Fingers for a two-jaw gripper that lifts round steel blanks, 40 to 44 mm across, out of trays. 1,000 a year. Datum: middle of the jaw's lower face, x outward from the gripper's centre.

- With the jaws open this datum is 28.8 mm from the centre; each jaw closes by 6 mm. Open fingers must leave at least 45 mm between them.
- The blank's axis is level, square to the jaw travel, 45 to 50 mm below the face. The tip may reach 18 mm below the axis. From 30 mm above the axis upward, the finger may spread under the jaw.
- Outward limit: x 15.
- Jaw: lower face 25.6 mm long in x and 15.4 mm wide; M4 threads at x 6.5 and -7.5, 8.6 mm deep from the face, with centring sleeves 6.5 mm across that stand out 1.4 mm.
- Each finger takes up to 320 N outward at the blank's axis. Keep it light; coolant is about.
- Both screws must be reachable with a straight driver.

The finger is a lever 47 mm long with a modest load. Milled 6061-T6, anodised, is light and strong enough: the 12.7 x 17.5 mm shank sees about 23 MPa where it meets the foot.

The pad's face is at x -5.8, which leaves 46 mm when open and 34 mm when closed. A 120° notch, 4.1 mm deep at its rounded floor and 16.6 mm above the tip, centres the blank. From 40 to 44 mm the blank bears on the notch's mouth edges. A notch deep enough for its flanks to bear would thin the finger.

A foot 28 mm long and 11.5 mm high spreads the moment under the jaw. The outer screw is an M4 x 40, reached through an 8.2 mm bore from the tip. The inner one sits under the foot at x -7.5, where a driver 3 mm across just passes the pad. At 3 N m each gives about 3,750 N, and the edge of the joint would begin to open only near 30 N m, against 15 N m in use.

The part in FreeCAD (millimetres):

```python
"""Finger; x runs outward from the middle of the jaw, z up from the tip, so the jaw's lower face is at z = 64."""

import math
import FreeCAD as App
import Part
from FreeCAD import Vector

FINE_LEAD = 0.2  # lead-in at the mouth of a thread or shallow seat
M4_CLEAR, M4_COARSE, M4_COUNTERBORE = 4.5, 4.8, 8  # ISO 273 medium and coarse, DIN 974
LONG_SCREW_X = 6.5
SHORT_SCREW_X = -7.5
FINGER_SCREWS = [(LONG_SCREW_X, 0), (SHORT_SCREW_X, 0)]
SLEEVE_D = 6.5
SLEEVE_SEAT = 1.5
FINGER_L, FINGER_T, FINGER_CHAMFER = 64, 17.5, 0.8
FOOT_L, FOOT_H, FOOT_R = 28, 11.5, 2.5
SHANK_W, THROAT_R = 12.7, 3.1
PAD_X, PAD_H, PAD_R = -5.8, 28, 2
VEE_Z, VEE_DEPTH, VEE_ANGLE, VEE_R = 16.6, 4.6, 120, 3.1
TIP_X, BEVEL_H = 3.5, 20.3
FINGER_COUNTERBORE = 8.2
LONG_SEAT_Z = 31
SHORT_SUNK = 3.2


def seat(shape, point, d, depth, lead):
    """A flat-bottomed hole with a chamfered mouth."""
    shape = shape.cut(Part.makeCylinder(d / 2, depth, point - Vector(0, 0, depth)))
    return shape.cut(Part.makeCone(d / 2, d / 2 + lead, lead, point - Vector(0, 0, lead)))


def rounded_at(shape, points, radius):
    """Fillets the edges along y that lie nearest to the points (x, z)."""
    edges = [min(shape.Edges, key=lambda e: e.CenterOfMass.distanceToPoint(Vector(x, 0, z))) for x, z in points]
    return shape.makeFillet(radius, edges)


def finger_blank():
    outer, shank, foot = FOOT_L / 2, FOOT_L / 2 - SHANK_W, FINGER_L - FOOT_H
    mouth = VEE_DEPTH * math.tan(math.radians(VEE_ANGLE / 2))
    points = [(PAD_X, 0), (TIP_X, 0), (outer, BEVEL_H), (outer, FINGER_L), (-outer, FINGER_L), (-outer, foot), (shank, foot), (shank, PAD_H),
              (PAD_X, PAD_H), (PAD_X, VEE_Z + mouth), (PAD_X + VEE_DEPTH, VEE_Z), (PAD_X, VEE_Z - mouth)]
    outline = Part.makePolygon([Vector(x, -FINGER_T / 2, z) for x, z in points + points[:1]])
    blank = Part.Face(outline).extrude(Vector(0, FINGER_T, 0))
    blank = rounded_at(blank, [(-outer, foot)], FOOT_R)
    blank = rounded_at(blank, [(shank, foot), (shank, PAD_H)], THROAT_R)
    blank = rounded_at(blank, [(PAD_X, PAD_H), (PAD_X, 0)], PAD_R)
    return rounded_at(blank, [(PAD_X + VEE_DEPTH, VEE_Z)], VEE_R)


finger = finger_blank()
side_edges = [e for e in finger.Edges
              if abs(e.CenterOfMass.y) > FINGER_T / 2 - 0.01 and e.CenterOfMass.z < FINGER_L - 0.01]
finger = finger.makeChamfer(FINGER_CHAMFER, side_edges)

for x, y in FINGER_SCREWS:
    finger = seat(finger, Vector(x, y, FINGER_L), SLEEVE_D, SLEEVE_SEAT, FINE_LEAD)

tip = Vector(LONG_SCREW_X, 0, 0)
finger = finger.cut(Part.makeCylinder(FINGER_COUNTERBORE / 2, LONG_SEAT_Z, tip))
finger = finger.cut(Part.makeCylinder(M4_CLEAR / 2, FINGER_L, tip))

underside = Vector(SHORT_SCREW_X, 0, FINGER_L - FOOT_H)
finger = finger.cut(Part.makeCylinder(M4_COUNTERBORE / 2, SHORT_SUNK, underside))
finger = finger.cut(Part.makeCylinder(M4_COARSE / 2, FOOT_H, underside))

result = finger
Part.show(result)
```
